Four of these gears form the last stage of a slow planetary drive that runs in wash water at up to 80 °C, with no other lubricant. At 300 drives a year that makes 1,200.

The sun has 12 teeth and the fixed ring 60, both stainless steel, module 0.7, 20 degrees. The sun's profile shift is +0.4, and the ring's teeth are shifted as much toward its axis. The gears sit 90 degrees apart, 12.6 mm from the sun's axis, each turning on a 4 mm stainless pin fixed in the output disc. Measured from that disc's face, the pins are 7.5 mm long and a flat washer lies at 9.6 mm; the gear runs between the two.

The output gives 6 N m in use and 10 when it is stuck. On one gear the latter means 198 N at the pin and 99 N at each mesh. It turns at about 30 rpm on its pin.

Sun and ring leave room for (60 − 12) / 2 = 24 teeth. Unshifted, the gear would be 18.2 mm across, but neighbours' centres are only 12.6 × √2 = 17.8 mm apart, and they would collide. A shift of −0.4, which also matches the sun and the ring, brings it to 17.64 mm, and tips turned to 17.5 leave 0.3 mm between them.

Stainless steel seizes on stainless steel in water, so this gear is plastic. PEEK withstands hot wash water. Blanks are turned from rod and hobbed.

The width of 9 mm nearly fills the 9.6 mm space. With a form factor of about 0.3, the tooth root carries 99 / (9 × 0.7 × 0.3) = 52 MPa when stuck and 31 in use. The second decides the material: sun and ring bend each tooth both ways at every turn, 30 × 60 = 1,800 times an hour. PPSU, which is cheaper, withstands the same water, but hot it stands only about 15 MPa of that for long. The teeth carry about twice as much and would crack in use. Hot PEEK stands roughly 40 MPa of such bending, and yields at roughly 70. Neither leaves much to spare, so PEEK gears still need a test, stuck and running.

The bore is 4.1 mm, a loose running fit on the pin, and bears about 8 MPa when stuck. Teeth are thinned by 0.06 mm for backlash, and the ends of bore and tips are chamfered 0.3.

The model, in FreeCAD:

```python
"""Planet, of PEEK. z = 0 is its end at the washer, and the output disc lies above z = 9."""

import math
import FreeCAD as App
import Part
from FreeCAD import Vector

FINE_EDGE = 0.3
SLIP = 0.05  # the tooth outline runs this far past the blank's tips
MODULE, PRESSURE_ANGLE, SHIFT, BACKLASH = 0.7, 20, 0.4, 0.06
PLANET_TEETH = 24
FACE_W = 9
PLANET_D = 17.5
PLANET_BORE = 4.1


def chamfered(corners):
    """The corners of a half section as plain (diameter, z) points, with their chamfers cut."""
    points = []
    for k, (d, z, *size) in enumerate(corners):
        if not size:
            points.append((d, z))
            continue
        for other in (corners[k - 1], corners[(k + 1) % len(corners)]):
            part = size[0] / math.hypot((other[0] - d) / 2, other[1] - z)
            points.append((d + (other[0] - d) * part, z + (other[1] - z) * part))
    return points


def half_section(corners):
    points = [Vector(d / 2, 0, z) for d, z in chamfered(corners)]
    return Part.Face(Part.makePolygon(points + points[:1]))


def polar(radius, degrees):
    return radius * math.cos(math.radians(degrees)), radius * math.sin(math.radians(degrees))


def involute(angle):
    return math.tan(angle) - angle


def gear_flank(teeth, shift, thinner, inner, outer):
    """One flank from radius inner to outer: (radius, degrees from the tooth's middle)."""
    alpha, pitch = math.radians(PRESSURE_ANGLE), MODULE * teeth / 2
    base = pitch * math.cos(alpha)
    half = (MODULE * (math.pi / 2 + 2 * shift * math.tan(alpha)) - thinner) / (2 * pitch) + involute(alpha)
    start = max(inner, base)
    radii = [start + (outer - start) * (k / 4) ** 1.5 for k in range(5)]
    return [(r, math.degrees(half - involute(math.acos(base / r)))) for r in radii]


def gear_face(teeth, shift, thinner, inner, outer, z):
    """An involute spur gear with a tooth on +X."""
    flank, step, edges = gear_flank(teeth, shift, thinner, inner, outer), 360 / teeth, []
    at = lambda r, degrees: Vector(*polar(r, degrees), z)
    foot, tip = flank[0][1], flank[-1][1]
    for middle in (k * step for k in range(teeth)):
        sides = []
        for side in (-1, 1):
            rise = []
            if flank[0][0] > inner:
                rise.append(Part.LineSegment(at(inner, middle + side * foot), at(flank[0][0], middle + side * foot)).toShape())
            curve = Part.BSplineCurve()
            curve.interpolate([at(r, middle + side * a) for r, a in flank])
            rise.append(curve.toShape())
            sides.append(rise)
        top = Part.Arc(at(outer, middle - tip), at(outer, middle), at(outer, middle + tip)).toShape()
        root = Part.Arc(at(inner, middle + foot), at(inner, middle + step / 2), at(inner, middle + step - foot)).toShape()
        edges += sides[0] + [top] + sides[1][::-1] + [root]
    return Part.Face(Part.Wire(edges))


def root_radius(teeth, shift):
    return MODULE * (teeth / 2 + shift - 1.25)


def planet_section(width):
    return [(PLANET_BORE, 0, FINE_EDGE), (PLANET_D, 0, FINE_EDGE), (PLANET_D, width, FINE_EDGE), (PLANET_BORE, width, FINE_EDGE)]


width = FACE_W

blank = half_section(planet_section(width)).revolve(Vector(0, 0, 0), Vector(0, 0, 1), 360)
# half a tooth step round, so that the blank's seam falls in a gap and splits no tooth
blank.rotate(Vector(0, 0, 0), Vector(0, 0, 1), 180 / PLANET_TEETH)
teeth = gear_face(PLANET_TEETH, -SHIFT, BACKLASH, root_radius(PLANET_TEETH, -SHIFT), PLANET_D / 2 + SLIP, 0).extrude(Vector(0, 0, width))
planet = blank.common(teeth)

result = planet
Part.show(result)
```
